This part rides in a covered linear module and carries the load above its fixed cover. Heights are from the module's base, x runs along travel from mid-carriage, y across.

- Four rail blocks, 34.7 mm long, at x ±44, y ±33.5; tops at 47, each with M3 threads on 15 x 20 mm.
- Ball-nut housing 38 mm wide, top at 53; M4 threads at x -19 and -6, y ±14.
- Cover: sides at y ±46, lower edges at 67, crown at 76. Module walls: y 53 to 58, tops at 57.
- Load plates, used on two axes: M6 screws at y ±56, x 0, ±31, ±54.5; 4 mm dowels at y 56, x ±43.
- Sensor flag on the face toward -y, height 64: M3 pairs at x ±6, or -18 and -6.
- Buffers at y ±25, height 56, stop the carriage and must not touch the blocks.
- Tilting moment about x: 92 N m.
- 240 a year.

The load has to pass around the cover, so the section is a slab under it with a wing rising on each side. I mill it from 6061 and anodise it.

The neighbours set the heights. The slab runs from the blocks at 47 mm to 66 mm, 1 mm under the cover's edges. The wings pass 1 mm over the module's walls and 1 mm outside the cover, and end in pads at 78 mm, 2 mm above the crown. A channel underneath, 39 mm wide, seats the nut housing at 53 mm.

The length is 124 mm. The blocks end 61.35 mm from the middle and the carriage at 62 mm, so it covers them end to end. The buffers, at a height of 56 mm, meet the slab's solid end above the blocks.

The moment puts 92 / 0.112 = 820 N on each pad, 22.5 mm outside the blocks. The slab sees about 3 MPa, so stiffness is ample.

Five M6 threads a side serve both load plates, and three M3 threads both flag positions. Screws for blocks and housing go in from above, in counterbores.

The model, in CadQuery:

```python
"""Carriage. Its wings come out through the slots beside the cover."""

import cadquery as cq

PITCH = {3: 0.5, 4: 0.7, 5: 0.8, 6: 1, 8: 1, 10: 1.25, 12: 1.75}  # M8 and M10 are fine threads
CLEAR = {3: 3.4, 4: 4.5, 5: 5.5, 6: 6.6}
CBORE = {3: 6.5, 4: 8, 5: 10, 6: 11}
RUN_OUT = 3  # pitches of drilled hole under a blind thread
LEAD_IN = 0.5
DOWEL_TIGHT = 3.98
DOWEL_L = 10
DOWEL_SEAT = DOWEL_L / 2  # the floor of this blind hole stops the press
SEAT_Z = 34
RAIL_Y = 33.5
RAIL_H = 13
BLOCK_X, BLOCK_HOLES = 44, (15, 20)
BLOCKS = [(x, y) for y in (-RAIL_Y, RAIL_Y) for x in (-BLOCK_X, BLOCK_X)]
BLOCK_SCREWS = [(x + a * BLOCK_HOLES[0] / 2, y + b * BLOCK_HOLES[1] / 2) for x, y in BLOCKS for a in (-1, 1) for b in (-1, 1)]
CARRIAGE_L, WING_IN, WING_OUT, WING_UNDER, PAD_Z = 124, 47, 63, 58, 78
SLAB_HALF, SLAB_UNDER, SLAB_TOP, BLOCK_SCREW_SEAT = 51, SEAT_Z + RAIL_H, 66, 60
CHANNEL_HALF, CHANNEL_TOP = 19.5, 53
PAD_Y, PAD_HOLES, PAD_DEEP = 56, (-54.5, -31, 0, 31, 54.5), 12
PAD_DOWELS = (-43, 43)
HOUSING_SCREWS = [(x, y) for x in (-19, -6) for y in (-14, 14)]
HOUSING_SCREW_SEAT = 61
FLAG_HOLES = (-18, -6, 6)
FLAG_Z = 64
FLAG_SCREW_DEEP = 6


def both_sides(half):
    """A closed outline from its right half."""
    return [*half, *[(-a, b) for a, b in reversed(half) if a]]


def tapped(places, d, depth):
    """A blind thread, with the tap drill's run-out under it."""
    return places.cboreHole(d - PITCH[d], d, depth, depth + RUN_OUT * PITCH[d])


def counterbored(places, d, seat, depth):
    return places.cboreHole(CLEAR[d], CBORE[d], seat, depth)


def bored(places, d, depth):
    """A seat with a lead-in."""
    return places.cskHole(d, d + 2 * LEAD_IN, 90, depth)


pad_top = cq.Workplane("XY", origin=(0, 0, PAD_Z))
slab_top = cq.Workplane("XY", origin=(0, 0, SLAB_TOP))
flag_side = cq.Workplane("XZ", origin=(0, -WING_OUT, FLAG_Z))

carriage = (
    cq.Workplane("YZ")
    .polyline(both_sides([(CHANNEL_HALF, CHANNEL_TOP), (CHANNEL_HALF, SLAB_UNDER), (SLAB_HALF, SLAB_UNDER), (SLAB_HALF, WING_UNDER), (WING_OUT, WING_UNDER),
                          (WING_OUT, PAD_Z), (WING_IN, PAD_Z), (WING_IN, SLAB_TOP)]))
    .close()
    .extrude(CARRIAGE_L / 2, both=True)
)
carriage = tapped(carriage.copyWorkplane(pad_top).pushPoints([(x, y) for x in PAD_HOLES for y in (-PAD_Y, PAD_Y)]), 6, PAD_DEEP)
carriage = bored(carriage.copyWorkplane(pad_top).pushPoints([(x, PAD_Y) for x in PAD_DOWELS]), DOWEL_TIGHT, DOWEL_SEAT)
carriage = counterbored(carriage.copyWorkplane(slab_top).pushPoints(BLOCK_SCREWS), 3, SLAB_TOP - BLOCK_SCREW_SEAT, SLAB_TOP - SLAB_UNDER)
carriage = counterbored(carriage.copyWorkplane(slab_top).pushPoints(HOUSING_SCREWS), 4, SLAB_TOP - HOUSING_SCREW_SEAT, SLAB_TOP - CHANNEL_TOP)
carriage = tapped(carriage.copyWorkplane(flag_side).pushPoints([(x, 0) for x in FLAG_HOLES]), 3, FLAG_SCREW_DEEP)

result = carriage
```
